Housing of a grinding fixture's hand-turned spindle; coolant and grit. Datum: spindle axis and front face; z backwards.

- Base: 59 mm below axis; M8 screws at z = 10 and 30, ±38 mm, entering 13 mm; 6 mm pins at z = 20, ±24 mm, entering 8 mm.
- Front bearing: 55 × 13 mm, z = 0 to 13, pushed backwards by preload.
- Index wheel: 80 mm, z = 11 to 20, hollowed to 66 mm up to z = 16; 68 mm band for the lock screw up to z = 31; hub 42 mm, z = 13 to 34.
- Rear cover: 82 mm spigot, 6 mm long, at z = 40; four M4 screws on 90 mm.
- Index plunger: 13 mm bush and sleeve, 45° up to one side, z = 15, ending 66.8 mm out. Its 3 mm cross pin points forwards, 65.1 mm out, and parks on the outside after a 4 mm pull. An M5 cone point screw from the front, 59 mm out, holds the sleeve.
- Opposite side: M8 lock screw, z = 26; 10 mm stop pin, 56.5 mm out at 46.5°, with M6 screw at z = 28.
- Spindle flange: 0.5 mm ahead, grooved 55.4 to 63.6 mm diameter, 3 mm deep.
- Nameplate on top: 2 mm pins, 56 × 20 mm.
- Load: 100 N, 97 mm ahead.
- 1,000 yearly.

Everything sits in one block of C45 plate, 104 mm wide and 40 mm thick, 43 mm over the front rib, milled from thicker stock and satin plated, with the foot, back and seats ground.

An 81.5 mm chamber, open to the rear, takes the index wheel and leaves 11 mm side walls. A 64 mm boss stands inside it and carries the bearing seat. It reaches into the wheel's hollow, so boss and wheel overlap by 4 mm. A lip with a 48 mm hole forms the bearing's shoulder and lets the hub through.

One top corner is bevelled square to the plunger, so the 13 mm drill enters squarely. A 3.2 mm slot in the bevel holds the cross pin at rest, and the bevel's face, with the sleeve's end flush in it, carries it when it is pulled and turned.

In front, a 3 mm rib runs in the flange's groove and a gutter round it leads coolant away. A 4 mm drain empties the chamber at the back.

The part in CadQuery (millimetres):

```python
"""Upright."""

from math import cos, radians, sin, sqrt
import cadquery as cq

CENTRE_H = 75
EDGE = 0.5  # usual chamfer
SEAT_PLAY = 0.02
PRESS_GRIP, PUSH_GRIP = 0.01, 0.003  # interference
PITCH = {3: 0.5, 4: 0.7, 5: 0.8, 6: 1, 8: 1.25, 30: 1.5}
CORE = {3: 2.5, 4: 3.3, 5: 4.2, 6: 5, 8: 6.8}
BASE_T = 16
FOOT_M = 8
FOOT_TAP = 16
FOOT_SCREWS = [(x, y) for x in (10, 30) for y in (-38, 38)]  # from the upright's front face
FOOT_DOWELS = [(20, y) for y in (-24, 24)]
DOWEL_D = 6
DOWEL_HOLE = 9
UPRIGHT_W, UPRIGHT_T, UPRIGHT_TOP, UPRIGHT_EDGE, BEVEL = 104, 40, 53, 0.8, 10.5
UPRIGHT_FOOT = BASE_T - CENTRE_H
BEVEL_R = (UPRIGHT_W / 2 + UPRIGHT_TOP - BEVEL) / sqrt(2)
CHAMBER_D, CHAMBER_FLOOR, BOSS_D, BOSS_END, SHOULDER_D, SEAT_D, SEAT_DEPTH = 81.5, 8, 64, 15, 48, 82, 7
RIB_ID = 56
RIB_OD = 63
RIB_H = 3
GUTTER_W, GUTTER_DEPTH = 6, 1.5  # leads coolant round the rib
DRAIN_D, DRAIN_Y, DRAIN_Z = 4, -54, 20  # from the bottom of the wheel's chamber out at the back
PLATE_X, PLATE_Z = 4.5, 21
TACK_D = 2
TACK_L = 5
TACK_AT = [(x, y) for x in (-28, 28) for y in (-10, 10)]
BEARING_OD = 55
BEARING_W = 13
HOUSING_D = BEARING_OD - PUSH_GRIP
COVER_M, COVER_CIRCLE, COVER_TAP = 4, 90, 8
BRAKE_D = 68
BRAKE_Z = 26
BRAKE_M = 8
WEDGE_R = 37.5
PLUNGER_ANGLE = 135
PLUNGER_Z = 15
SLEEVE_D = 13
SLOT_W = 3.2
SLOT_DEPTH = 3.7
SLEEVE_M = 5
SLEEVE_SCREW_R = 59
STOP_R = 56.5
STOP_ANGLE = 46.5
STOP_D = 10
STOP_AT = STOP_R * cos(radians(STOP_ANGLE)), STOP_R * sin(radians(STOP_ANGLE))
STOP_M = 6
STOP_SCREW_Z = 28
MOUTH = 0.8  # chamfer of the stop pin's hole


def polar(r, angle):
    return r * cos(radians(angle)), r * sin(radians(angle))


PLUNGER_PLANE = cq.Plane(
    origin=(*polar(BEVEL_R, PLUNGER_ANGLE), PLUNGER_Z),
    xDir=(0, 0, 1),
    normal=(*polar(1, PLUNGER_ANGLE), 0),
)


def turned(points):
    """A turned piece from the (diameter, z) corners of its half section."""
    return (
        cq.Workplane("XZ")
        .polyline([(d / 2, z) for d, z in points])
        .close()
        .revolve(360, (0, 0, 0), (0, 1, 0))
    )


def drilled(d, depth):
    """A blind hole down -z with the drill's point."""
    return turned([(0, 0), (d, 0), (d, -depth), (0, -depth - 0.18 * d)])


def tapped(m, depth):
    """A blind thread down -z, over its deeper core hole."""
    core, core_depth = CORE[m], depth + 2 * PITCH[m]
    return turned([(0, 0), (m, 0), (m, -depth), (core, -depth),
                   (core, -core_depth), (0, -core_depth - 0.18 * core)])


def placed(tool, points):
    """The tool at each point of a workplane."""
    return points.eachpoint(lambda loc: tool.val().moved(loc), True)


cover_thread, foot_thread = tapped(COVER_M, COVER_TAP), tapped(FOOT_M, FOOT_TAP)
dowel_hole, tack_hole = drilled(DOWEL_D - PRESS_GRIP, DOWEL_HOLE), drilled(TACK_D, TACK_L + 1)
room = turned([(0, 0), (HOUSING_D, 0), (HOUSING_D, BEARING_W), (SHOULDER_D, BEARING_W), (SHOULDER_D, BOSS_END),
               (BOSS_D, BOSS_END), (BOSS_D, CHAMBER_FLOOR), (CHAMBER_D, CHAMBER_FLOOR), (CHAMBER_D, UPRIGHT_T - SEAT_DEPTH),
               (SEAT_D, UPRIGHT_T - SEAT_DEPTH), (SEAT_D, UPRIGHT_T), (0, UPRIGHT_T)])
rib = turned([(RIB_ID, 0), (RIB_ID, -RIB_H), (RIB_OD, -RIB_H), (RIB_OD, 0)])
gutter = turned([(RIB_OD, 0), (RIB_OD + 2 * GUTTER_W, 0), (RIB_OD + 2 * GUTTER_W, GUTTER_DEPTH), (RIB_OD, GUTTER_DEPTH)])
drain = drilled(DRAIN_D, UPRIGHT_T - DRAIN_Z)

half = UPRIGHT_W / 2
back = cq.Workplane("XY", origin=(0, 0, UPRIGHT_T))
foot = cq.Workplane("XZ", origin=(0, UPRIGHT_FOOT, 0))
top = cq.Workplane(cq.Plane(origin=(PLATE_X, UPRIGHT_TOP, PLATE_Z), xDir=(1, 0, 0), normal=(0, 1, 0)))

upright = (
    cq.Workplane("XY")
    .polyline([(-half, UPRIGHT_FOOT), (half, UPRIGHT_FOOT), (half, UPRIGHT_TOP),
               (BEVEL - half, UPRIGHT_TOP), (-half, UPRIGHT_TOP - BEVEL)])
    .close()
    .extrude(UPRIGHT_T)
    .faces("|Z")
    .edges("not <Y")
    .chamfer(UPRIGHT_EDGE)
    .union(rib)
    .cut(room)
    .cut(gutter)
    .cut(placed(drain, back.pushPoints([(0, DRAIN_Y)])))
    .cut(placed(drain, foot.pushPoints([(0, DRAIN_Z)])))
)

# brake screw
upright = upright.copyWorkplane(cq.Workplane("YZ", origin=(half, 0, BRAKE_Z))).cskHole(
    BRAKE_M, BRAKE_M + 2 * EDGE, 90, (UPRIGHT_W - BRAKE_D) / 2
)

# stop and its screw
upright = upright.copyWorkplane(cq.Workplane("YX", origin=(*STOP_AT, 0))).cskHole(
    STOP_D + SEAT_PLAY, STOP_D + 2 * MOUTH, 90
)
upright = upright.copyWorkplane(cq.Workplane("YZ", origin=(half, STOP_AT[1], STOP_SCREW_Z))).hole(
    STOP_M, half - STOP_AT[0]
)

# plunger sleeve, its slot and its screw
slot = cq.Workplane(PLUNGER_PLANE).center(-PLUNGER_Z / 2, 0).box(PLUNGER_Z, SLOT_W, 2 * SLOT_DEPTH)
upright = (
    upright.copyWorkplane(cq.Workplane(PLUNGER_PLANE))
    .hole(SLEEVE_D, BEVEL_R - WEDGE_R)
    .cut(slot)
)
upright = upright.copyWorkplane(
    cq.Workplane("YX", origin=(*polar(SLEEVE_SCREW_R, PLUNGER_ANGLE), 0))
).cskHole(SLEEVE_M, SLEEVE_M + 2 * EDGE, 90, PLUNGER_Z)

# cover, foot and plate
upright = (
    upright.cut(placed(cover_thread, back.polarArray(COVER_CIRCLE / 2, 45, 360, 4)))
    .cut(placed(foot_thread, foot.pushPoints([(x, z) for z, x in FOOT_SCREWS])))
    .cut(placed(dowel_hole, foot.pushPoints([(x, z) for z, x in FOOT_DOWELS])))
    .cut(placed(tack_hole, top.pushPoints(TACK_AT)))
)

result = upright
```
